- Job: hangs under a swinging yoke and carries the front ends of two parallel arms that hold a squeegee. There is one on each side.
- Datum: the underside of the yoke, a 12 mm stainless plate, 282 mm above the floor. The plate reaches 40 mm ahead of the pivots and 22 mm behind them.
- Pivots: shoulder screws with M8 threads, 31 and 91 mm below the datum, in one vertical line. The arms run against the outer face, and thin lock nuts sit inside.
- Load: 150 N of rearward drag per side at floor level.
- Dirty water and detergent.
- 600 a year.

Drag at the floor bends the piece most where it meets the yoke: 150 × 282 = 42 N m. The top edge is 54 mm long and the plate 6 mm thick, so the stress is 42,300 / 2,916 = 15 MPa. At the upper pivot, where the hole weakens a narrower section, it is about 20 MPa. Lower down the moment fades, and the outline narrows to 28 mm at the bottom, 14 mm below the lower pivot's centre.

The top edge runs from 36 mm ahead of the pivots to 18 mm behind, which leaves 4 mm of yoke plate at each end for the weld.

The 6 mm thickness suits the M8 threads, which the nuts then lock. A flat shape like this is laser-cut; stainless 304 matches the yoke and resists the dirty water. The laser leaves out the pivot holes: they are drilled 6.8 mm and tapped after welding, because heat would pull the two pivots out of line, and a tap only follows the hole it finds.

CAD program (build123d, mm):

```python
"""Yoke cheek. The origin is on the floor under the rear axle, z points up and x to the rear; the yoke's underside, the datum, is at z = 282."""

from build123d import *

CHEEK = 6
ARM_PITCH = 60
YOKE_Z = (282, 294)
YOKE_PIVOT = (75, 191)


def holes(d, points):
    with Locations(*points):
        Circle(d / 2, mode=Mode.SUBTRACT)


def outline(corners, r=0):
    """A polygon; a corner may carry its own radius as a third number."""
    face = Face(Wire.make_polygon([c[:2] for c in corners]))
    face = face if face.normal_at().Z > 0 else Face(Wire.make_polygon([c[:2] for c in corners[::-1]]))
    for x, y, *own in corners:
        if radius := (own[0] if own else r):
            face = face.fillet_2d(radius, [face.vertices().sort_by_distance((x, y, 0))[0]])
    return face


YOKE_FIXED = [(YOKE_PIVOT[0], YOKE_PIVOT[1] + k * ARM_PITCH) for k in (0, 1)]


def flat_plate(face, t, *drilled):
    """A plate that stands in x and z, from y = 0 to t, with (diameter, points) holes."""
    with BuildPart() as plate:
        with BuildSketch(Plane.XZ):
            add(face)
            for d, points in drilled:
                holes(d, points)
        extrude(amount=-t)
    return plate.part


x, z = YOKE_PIVOT

result = flat_plate(outline([(x - 14, z - 14, 10), (x + 14, z - 14, 10), (x + 18, YOKE_Z[0]), (x - 36, YOKE_Z[0])]), CHEEK, (8, YOKE_FIXED))
```
